A motor's power plug must be watertight to IP55 when its four M2 screws are tight. The socket is a plastic shroud, 13.4 × 6.8 mm with 0.6 mm corners, standing in the middle of a recess in the motor's resin body. The recess is 17 × 10.4 mm with 2 mm corners and is 1.2 mm deep. The plug's flat face closes it flush.

Water could also creep down the seam where the shroud leaves the resin, so the seal has to cover that line. The winding below heats the spot to roughly 120 °C. Users unplug the motor now and then, and the seal should stay on the socket when they do. Quantity: 60,000 a year.

The plug closes the recess at a fixed depth of 1.2 mm, so the gasket's thickness alone sets the squeeze. At 1.6 mm it is pressed by a quarter.

Rubber changes shape but hardly its volume, so the recess needs spare room. The ring is 15.5 × 8.9 mm outside, with a wall of 1.25 mm in a channel 1.8 mm wide. Squeezed, it fills 83% of the space, and the screws can pull the plug fully down.

The opening is 13.0 × 6.4 mm, 0.4 less than the shroud each way. The ring is stretched on, so it grips when the plug comes off and lies tight over the seam.

It is compression-moulded in FKM, because nitrile would harden at 120 °C. The section is a plain flat ring, so either face can go down.

The model, in OpenSCAD:

```openscad
// Power gasket.

$fn = 96;

POWER_SHROUD = [13.4, 6.8];
SEAL_RECESS_R = 2;
PLUG_SEAL = [15.5, 8.9];  // squeezed by 25%, it fills 83% of its recess
PLUG_SEAL_T = 1.6;
SEAL_STRETCH = 0.4;

thickness = PLUG_SEAL_T;
eps = 0.01;

module centred_outline(size, radius) {
    offset(r = radius)
        square([size[0] - 2 * radius, size[1] - 2 * radius], center = true);
}

module outside() {
    centred_outline(PLUG_SEAL, SEAL_RECESS_R);
}

module inside() {
    centred_outline([for (size = POWER_SHROUD) size - SEAL_STRETCH], 0.6);
}

difference() {
    linear_extrude(height = thickness)
        outside();
    translate([0, 0, -eps])
        linear_extrude(height = thickness + 2 * eps)
            inside();
}
```
